Datum: the case's front left bottom corner; x right, y back, z up, mm.
- Carries a 750 W mains converter and plugs into the server: card edge 83.5 wide, centred on x 43.2, 1.6 thick, to y -11, underside z 8; 62.5 A.
- Six M3 standoffs: (76.5, 6), (8, 13), (8, 154.5), (76.5, 154.5), (26, 44.7), (78.3, 68.5).
- Left wall lined to x 1.25; from y 125 back an earthed steel catch on it, above the board, reaches in to x 3.5; the board is lowered past it.
- Right: a leg of the cover at x 84.3, from y 7.6; the cover comes down 4 further forward, then slides back. Its three hooks reach in to x 82.8 below the board, and pass the board's edge on the way down; they end at y 24 to 30, 88 to 94 and 148 to 154.
- Fan from y 160.6, x 43 to 83. Inlet terminals from y 166.5, x 15 to 26. The mains plug sits at (35.5, 166).
- A ring choke, 32 across and 19 wide, axis along x, centred on (69.5, 134); free height z 1.25 to 37.
- Heat sink screws: (48, 81), (48, 113), (48, 141).
- 500,000 a year.

One board does both jobs, connector and carrier, so its thickness is the connector's 1.6. It is FR4 with four heavy copper layers for the 62.5 A, routed, drilled and bevelled. A square front of the card edge would catch on the connector's contacts and scrape their plating. So it is bevelled at 30° to the faces, 0.5 off each over a length of 0.87, which leaves a tip 0.6 thick. The inner copper layers end behind the bevel.

The outline uses the width that the case leaves. It is 83.5 wide at the card edge. Behind y 3 the right side steps in to x 82.5, clear of the cover's leg, and by 0.3 of its hooks as they come down. At y 120 the left side steps in to x 3.9, past the catch's inner face. The board ends at y 159.5 before the fan, but a tail 15.2 wide runs on to y 171.5 between fan and inlet terminals and holds the mains plug.

The choke would rise to z 41.6 if it stood on the board. A window of 20 x 25.6 lets it hang through, so it fits under z 37. Screw holes are 3.2, and lead holes are 0.3 larger than their leads. Only the bus bars' slots are 0.9 longer than the legs, as their round ends must clear the legs' square corners.

The model, in CadQuery:

```python
"""Main board. x and y are the case's; z 0 is the board's underside, which lies at z 8 in the case."""

import cadquery as cq

W = 86.4
BOARD_T = 1.6
BOARD_L = 159.5
BOARD_X = 82.5
EDGE_W = 83.5
EDGE_OUT = 11
BEVEL = 0.5  # off each face at the front of the card edge
BEVEL_L = BEVEL * 3 ** 0.5  # 30° to the faces
BOARD_STEP, BOARD_TAIL = (3.9, 120, 163), (27, 42.2, 171.5)  # clear of the latch, and out between inlet and fan
STANDOFFS = [(76.5, 6), (8, 13), (8, 154.5), (76.5, 154.5), (26, 44.7), (78.3, 68.5)]
BAR_L = 10
BAR_T = 1
BAR_LEG = 7.5
BAR_LEG_X = 6.25
CARD_T = 1.2
CARD_X = 81.5
HEADER_REACH = 2.5
HEADER_X = CARD_X - CARD_T - HEADER_REACH
SINK_X = 39
SINK_SCREWS = [(SINK_X + 9, y) for y in (81, 113, 141)]
LOW_Y, HIGH_Y, DIODE_Y, BOOST_Y, BRIDGE_Y = 89, 100.5, 112, 123.5, 141.5
BOOST_WINDOW = (20, 25.6)
LEAD_PLAY = 0.3
SWITCH_LEADS = [(-2.8, 2.54, 0.8), (-6.6, 0, 0.8), (-2.8, -2.54, 0.8)]  # the drain is cranked forward for creepage
DIODE_LEADS = SWITCH_LEADS[::2]
BRIDGE_LEADS = [(-2.1, 5.08 * k, 1.2) for k in (1.5, 0.5, -0.5, -1.5)]
TRANSFORMER_LEADS = [(-9.5, 14.5, 1.2), (8.5, 14.5, 1.2)] + [(x, -14.5, 1.2, 7) for x in (-11, 0, 11)]
STANDBY_LEADS = [(x, 6.5, 0.7) for x in (-7.5, -2.5, 2.5, 7.5)] + [(-5, -6.5, 0.7), (5, -6.5, 0.7)]
BOOST_LEADS = [(x, y, 1) for y in (-14.8, 14.8) for x in (3, -3)]  # the rear two only hold its cradle
FILTER_LEADS = [(-7.5, 4, 1), (7.5, 4, 1), (7.5, -4, 1), (-7.5, -4, 1)]
OUTPUT_LEADS = [(0, 3.8, 3), (0, -3.8, 3)]
BULK_LEADS = [(5, 27.5, 1), (-5, 27.5, 1)]
FUSE_LEADS = [(7.5, 0, 0.8), (0, 0, 0.8)]
MAINS_LEADS = [(3.96, 0, 1.4), (-3.96, 0, 1.4)]
BAR_LEADS = [(i * BAR_LEG_X, j * (BAR_L - BAR_T) / 2, BAR_T, BAR_LEG + 0.6) for j in (-1, 1) for i in (-1, 1)]
MANAGEMENT_LEADS = [(0, k * 1.27, 0.4) for k in range(22)]
PRIMARY_LEADS = [(0, k * 2, 0.5) for k in range(13) if k not in (2, 3)]  # a gap sets the floating pair apart
FITTED = {  # reference: place on the main board, leads
    "BB1": ((32.6, 4.8), BAR_LEADS), "BB2": ((58.6, 4.8), BAR_LEADS),
    "T1": ((57.5, 56), TRANSFORMER_LEADS), "T2": ((13, 56), STANDBY_LEADS),
    "FL1": ((18, 129.5), FILTER_LEADS), "L1": ((69.5, 134), BOOST_LEADS), "L2": ((73, 16), OUTPUT_LEADS),
    "C1": ((16.5, 91), BULK_LEADS), "BR1": ((SINK_X, BRIDGE_Y), BRIDGE_LEADS), "D1": ((SINK_X, DIODE_Y), DIODE_LEADS),
    "Q1": ((SINK_X, BOOST_Y), SWITCH_LEADS), "Q2": ((SINK_X, HIGH_Y), SWITCH_LEADS), "Q3": ((SINK_X, LOW_Y), SWITCH_LEADS),
    "J2": ((HEADER_X, 32), MANAGEMENT_LEADS), "J3": ((HEADER_X, 78), PRIMARY_LEADS),
    "J4": ((35.5, 166), MAINS_LEADS), "F1": ((26, 152.6), FUSE_LEADS)}


def leads(place, table, play=0):
    """The section of a part's leads, or with play their holes."""
    shape = cq.Workplane("XY", origin=(*place, 0))
    for x, y, d, *width in table:
        shape = shape.moveTo(x, y)
        shape = shape.slot2D(width[0] + play, d + play) if width else shape.circle((d + play) / 2)
    return shape


left, right = (W - EDGE_W) / 2, (W + EDGE_W) / 2
(step_x, step_y, step_end), (tail_l, tail_r, tail_end) = BOARD_STEP, BOARD_TAIL
board = (
    cq.Workplane("XY")
    .polyline([(left, -EDGE_OUT), (right, -EDGE_OUT), (right, 3), (BOARD_X, 3), (BOARD_X, BOARD_L),
               (tail_r, BOARD_L), (tail_r, tail_end), (tail_l, tail_end), (tail_l, step_end),
               (step_x, step_end), (step_x, step_y), (left, step_y)])
    .close()
    .extrude(BOARD_T)
    .edges("|Z")
    .fillet(1)
)
window = (
    cq.Workplane("XY", origin=(*FITTED["L1"][0], 0))
    .rect(*BOOST_WINDOW)
    .extrude(BOARD_T)
    .edges("|Z")
    .fillet(1)
)
screws = cq.Workplane("XY").pushPoints(STANDOFFS + SINK_SCREWS).circle(3.2 / 2).extrude(BOARD_T)
board = board.cut(window).cut(screws)
for z, way in ((0, 1), (BOARD_T, -1)):  # the card edge's bevels; the wedges start outside the board
    wedge = (
        cq.Workplane("YZ")
        .polyline([(-EDGE_OUT - BEVEL_L, z - way * BEVEL), (-EDGE_OUT + 2 * BEVEL_L, z - way * BEVEL),
                   (-EDGE_OUT - BEVEL_L, z + way * 2 * BEVEL)])
        .close()
        .extrude(W)
    )
    board = board.cut(wedge)
for place, table in FITTED.values():
    board = board.cut(leads(place, table, LEAD_PLAY).extrude(BOARD_T))

result = board
```
